Needed: 50 a year of the front closure for a spindle's bearing housing, working in abrasive dust. It holds the bearings' outer rings in the housing and carries the shaft seal.

Stations from the housing's front face, plus toward the front:

- Housing: 80 mm outside, 52 mm bore, four M5 threads on a 67 mm circle, 11 deep.
- The outer ring of the front bearing, 52 mm outside, lies at −2. It must be clamped without play, whatever the tolerances. Nothing may touch the turning inner ring, 33.6 mm across.
- Shaft: 32 mm from −2 to +17.
- Seal: 32 × 45 × 7, fitted from the front.
- A turning shroud with an 81 mm bore surrounds the part from +8 forward; its web closes the front at +20.

The cap has to press on the bearing and never rest on the housing. Its rear spigot is therefore 2.5 mm long for a ring that lies 2 mm deep. A 0.5 mm gap stays at the housing's face, and the screws always clamp the ring.

It is turned from 6061-T6 bar, with seal seat and spigot concentric, and anodised against wear by the dust.

The outside is 80 mm, level with the housing, which leaves 0.5 mm radial gap inside the shroud. The flange is 12 mm thick: 7 for the seal's 45 mm seat and 5 for the shoulder behind it. The shoulder's 38 mm bore clears the shaft by 3 mm. The spigot is 51.9 outside and 45 inside, so it touches only the outer ring.

M5 × 16 screws sit in 5.5 mm deep counterbores, below the front face, and reach 9 mm into the housing.

The part in CadQuery (millimetres):

```python
"""Bearing cap. Its front face is z = 0, at +12.5 from the housing's front face, and z points to the front; the Y values count along the spindle to the rear."""

import cadquery as cq

EDGE = 0.5  # chamfer of the rim; twice this leads the seal in
BREAK = 0.3  # broken edge of the spigot and of the shoulder's bore
CLEAR = {3: 3.4, 4: 4.5, 5: 5.5, 6: 6.6, 8: 9, 10: 11}
COUNTERBORE = {5: (10, 5.5), 6: (11, 6.5), 8: (14, 9)}  # diameter, depth
BEARING_D = 52
BEARING_Y = 217
SPACER_PLAY = 0.1
HOUSING_Y, HOUSING_NOSE_D, HOUSING_BORE = 215, 80, 45
BEARING_CAP_THICK = 12
BEARING_CAP_BORE = 38
CAP_BOLT_R = 33.5
SHAFT_SEAL_D, SHAFT_SEAL_WIDTH = 45, 7  # DIN 3760, 32 x 45 x 7
BEARING_CAP_GAP = 0.5  # the cap bears on the outer ring, not on the housing

BEARING_CAP_Y = HOUSING_Y - BEARING_CAP_GAP - BEARING_CAP_THICK
BEARING_CAP_LENGTH = BEARING_Y - BEARING_CAP_Y
SPIGOT_R = (BEARING_D - SPACER_PLAY) / 2

# (radius, z)
BEARING_CAP_SECTION = [
    (SHAFT_SEAL_D / 2, -2 * EDGE),
    (SHAFT_SEAL_D / 2 + 2 * EDGE, 0),
    (HOUSING_NOSE_D / 2 - EDGE, 0),
    (HOUSING_NOSE_D / 2, -EDGE),
    (HOUSING_NOSE_D / 2, -BEARING_CAP_THICK + EDGE),
    (HOUSING_NOSE_D / 2 - EDGE, -BEARING_CAP_THICK),
    (SPIGOT_R, -BEARING_CAP_THICK),
    (SPIGOT_R, -BEARING_CAP_LENGTH + BREAK),
    (SPIGOT_R - BREAK, -BEARING_CAP_LENGTH),
    (HOUSING_BORE / 2, -BEARING_CAP_LENGTH),
    (HOUSING_BORE / 2, -BEARING_CAP_THICK),
    (BEARING_CAP_BORE / 2 + BREAK, -BEARING_CAP_THICK),
    (BEARING_CAP_BORE / 2, -BEARING_CAP_THICK + BREAK),
    (BEARING_CAP_BORE / 2, -SHAFT_SEAL_WIDTH),
    (SHAFT_SEAL_D / 2, -SHAFT_SEAL_WIDTH),
]

result = (
    cq.Workplane("XZ")
    .polyline(BEARING_CAP_SECTION)
    .close()
    .revolve(360, (0, 0, 0), (0, 1, 0))
    .faces(">Z")
    .workplane(origin=(0, 0, 0))
    .polarArray(CAP_BOLT_R, 0, 360, 4)
    .cboreHole(CLEAR[5], *COUNTERBORE[5])
)
```
